In the brazed aluminium core of an air dryer, moist air flows down five flat channels and gives its heat to colder channels between them. Each channel needs finning that spreads the heat and also ties its two walls together.

What the finning meets:
- two flat sheets, 8 mm apart, clad or wetted with braze metal
- side bars 84 mm apart
- a channel 340 mm long, open at top and bottom, filled by two equal pieces end to end

What it must do:
- bear 14 bar in the channel, which pushes the sheets apart
- offer at least 0.15 m² a piece
- let condensate run down

12,000 pieces a year. The whole core passes through the brazing furnace and comes out soft.

Thin strip folded to a square wave does both jobs: its walls are fins, and its flat crests braze to both sheets. I take 0.15 mm 3003, which brazes well, lanced and folded in a fin press.

Seventy walls at 1.2 mm pitch make 83 mm, an easy fit between the bars. The height is the full 8 mm, so every crest touches its sheet. A piece is 168 mm long; two leave 4 mm of the channel free.

The surface is 70 × 2 × 7.7 × 168 mm, or 0.18 m². The walls run down the channel, so water can follow them.

Every 14 mm the wave shifts sideways by half a pitch. Each shift cuts the slow layer of air along the walls and starts it afresh.

As a tie, each wall holds 1.2 mm of sheet: 1.4 × 1.2 / 0.15 = 11 MPa. Soft 3003 yields near 40.

The part in FreeCAD (millimetres):

```python
"""Wet fin, drawn lying flat: y points up the channel, and z from one sheet to the other."""

import FreeCAD as App
import Part
from FreeCAD import Vector

WET_GAP = 8
CORE_FIN_T, CORE_FIN_PITCH, CORE_FIN_WALLS = 0.15, 1.2, 70
CORE_FIN_STRIP = 14
CORE_FIN_STRIPS = 12
Y = Vector(0, 1, 0)


def fin_strip(height, walls, shift):
    """A square wave across x, with a wall at x = shift and a crest on top after it."""
    t, pitch = CORE_FIN_T, CORE_FIN_PITCH
    strip = Part.makeBox((walls - 1) * pitch + t, CORE_FIN_STRIP, height, Vector(-t / 2, 0, 0))
    gaps = [
        Part.makeBox(pitch - t, CORE_FIN_STRIP, height - t,
                     Vector(shift + k * pitch + t / 2, 0, k % 2 * t))
        for k in range(-1, walls - 1)
    ]
    return strip.cut(gaps).removeSplitter().Solids[0]


height = WET_GAP
walls = CORE_FIN_WALLS
strips = CORE_FIN_STRIPS

waves = [fin_strip(height, walls, shift) for shift in (0, CORE_FIN_PITCH / 2)]
fins = [waves[k % 2].translated(Y * (k * CORE_FIN_STRIP)) for k in range(strips)]

result = fins[0].multiFuse(fins[1:]).removeSplitter()
Part.show(result)
```
